The job here is the sliding bolt that shuts a small snap hook and is drawn back by the thumb. Datum: the mouth of the hook's barrel, on the bore's axis.

The bore is 4.7 mm across. A slot 2.4 mm wide runs along the barrel's top and ends 16 mm behind the mouth; the barrel's top is 4 mm above the axis. The hook's tip, 5 mm round with a flat end, stands 10 mm ahead and stops the bolt. The hook is cast leaning aside, and is pressed into line only when spring and bolt are in the bore. Drawn back, the bolt must leave that whole gap free, and the slot's end must stop it there.

A spring rests on the bore's floor, 31.1 mm behind the mouth: 4.4 mm outside, 3.6 mm inside, 26 mm free, 0.29 N/mm, solid at 6 mm. The thumb should need 10 N at most, even when the bore has run dry. It gets wet and muddy, and shows, so it must be bright and silver-coloured. Quantity: 500,000 a year.

Pin, rib and tab lie in one plane, so the bolt can be cast in zinc between two plain die halves, then plated with nickel over copper.

The pin is 4.4 mm, which leaves about 0.2 mm in the bore after plating. Its length is a trade: a long tail keeps it from cocking under the thumb, but takes the spring's room. At 24 mm, 14 mm stay guided when shut, and the open spring is 7.1 mm long, 1.1 mm above solid. Dry, at a friction of 0.45, the thumb then needs about 8 N at most. A 3.2 mm spigot centres the spring.

The rib is 2.1 mm thick. Its back edge lies 6 mm behind the mouth, so it meets the slot's end after 10 mm, with the nose flush.

The tab is 4.5 mm thick and about 10 mm long. It overhangs the rib to the rear, 0.8 mm clear of the barrel, and its back is well rounded.

CAD program (FreeCAD, mm):

```python
"""Bolt."""

import math

import FreeCAD as App
import Part
from FreeCAD import Vector

DRAFT, INSIDE_R = 1.5, 0.4
GAP = 10
BOLT_D = 4.4
BOLT_R = 0.4
BOLT_L, TAIL_R, SPIGOT_D, SPIGOT_L = 24, 0.2, 3.2, 2  # a tail long enough not to cock under the thumb, and a spigot for the spring
RIB_BACK, RIB_L, RIB_R = -6, 5.1, 0.7
TAB_FRONT, TAB_BACK, TAB_FLAT = -0.8, -10.7, 3.5
TAB_UNDER, TAB_NOSE, TAB_TOP = 4.8, 6.6, 9.1
TAB_NOSE_R, TAB_BACK_R, TAB_CORNER_R, TAB_R = 1.5, 1.6, 0.8, 0.7
RIB_T, TAB_T = 2.1, 4.5
BOLT_TAIL = GAP - BOLT_L

X, Z = Vector(1, 0, 0), Vector(0, 0, 1)


def flat_edges(shape):
    edges = [e for e in shape.Edges if abs(abs(e.CenterOfMass.y) - TAB_T / 2) < 1e-3]
    return sorted(edges, key=lambda e: e.CenterOfMass.x)


def edges_at(shape, x):
    return [e for e in shape.Edges if abs(e.CenterOfMass.x - x) < 1e-3]


# thumb tab
slope_x = TAB_BACK + TAB_FLAT
run, drop = TAB_FRONT - slope_x, TAB_TOP - TAB_NOSE
slope_r = (run**2 + drop**2) / (2 * drop)
slope_c = Vector(slope_x, 0, TAB_TOP - slope_r)
nose_x = TAB_FRONT - TAB_NOSE_R
nose_z = slope_c.z + math.sqrt((slope_r - TAB_NOSE_R) ** 2 - (nose_x - slope_x) ** 2)
nose_c = Vector(nose_x, 0, nose_z)
corner_c = Vector(TAB_FRONT - TAB_CORNER_R, 0, TAB_UNDER + TAB_CORNER_R)
out = (nose_c - slope_c).normalize()  # from the slope's centre to where the nose begins

front_top = nose_c + X * TAB_NOSE_R
front_bottom = corner_c + X * TAB_CORNER_R
under_front = corner_c - Z * TAB_CORNER_R
under_back = Vector(TAB_BACK, 0, TAB_UNDER)
top_back = Vector(TAB_BACK, 0, TAB_TOP)
top_front = Vector(slope_x, 0, TAB_TOP)
nose_top = nose_c + out * TAB_NOSE_R
corner_mid = corner_c + (X - Z).normalize() * TAB_CORNER_R
slope_mid = slope_c + (Z + out).normalize() * slope_r
nose_mid = nose_c + (X + out).normalize() * TAB_NOSE_R

side = Part.Wire([
    Part.LineSegment(front_top, front_bottom).toShape(),
    Part.Arc(front_bottom, corner_mid, under_front).toShape(),
    Part.LineSegment(under_front, under_back).toShape(),
    Part.LineSegment(under_back, top_back).toShape(),
    Part.LineSegment(top_back, top_front).toShape(),
    Part.Arc(top_front, slope_mid, nose_top).toShape(),
    Part.Arc(nose_top, nose_mid, front_top).toShape(),
])

# each half narrows from the middle to its flat by the draft
flat = Part.Face(side).makeOffset2D(-TAB_T / 2 * math.tan(math.radians(DRAFT)), 2).Wires[0]
halves = [
    Part.makeLoft([side, flat.translated(Vector(0, y, 0))], True)
    for y in (TAB_T / 2, -TAB_T / 2)
]
bolt = halves[0].fuse(halves[1])
bolt = bolt.makeFillet(TAB_BACK_R, flat_edges(bolt)[:2])  # its back is well rounded
bolt = bolt.makeFillet(TAB_R, flat_edges(bolt)[2:])

# rib
rib = Part.makeBox(RIB_L, RIB_T, TAB_UNDER + TAB_CORNER_R, Vector(RIB_BACK, -RIB_T / 2, 0))
rib = rib.makeFillet(RIB_R, [e for e in rib.Edges if abs(e.tangentAt(e.FirstParameter).z) > 0.99])
rib_root = App.BoundBox(
    RIB_BACK - 0.05, -RIB_T / 2 - 0.05, TAB_UNDER - 0.05,
    TAB_FRONT - 0.05, RIB_T / 2 + 0.05, TAB_UNDER + TAB_CORNER_R,
)
bolt = bolt.fuse(rib)
bolt = bolt.makeFillet(
    INSIDE_R,
    [e for e in bolt.Edges if all(rib_root.isInside(v.Point) for v in e.Vertexes)],
)

# pin and spigot
pin = Part.makeCylinder(BOLT_D / 2, BOLT_L, Vector(GAP, 0, 0), Vector(-1, 0, 0))
pin = pin.makeFillet(BOLT_R, edges_at(pin, GAP))
pin = pin.makeFillet(TAIL_R, edges_at(pin, BOLT_TAIL))
spigot = Part.makeCylinder(SPIGOT_D / 2, SPIGOT_L, Vector(BOLT_TAIL, 0, 0), Vector(-1, 0, 0))
spigot = spigot.makeFillet(BOLT_R, edges_at(spigot, BOLT_TAIL - SPIGOT_L))

result = bolt.fuse(pin.fuse(spigot))
Part.show(result)
```
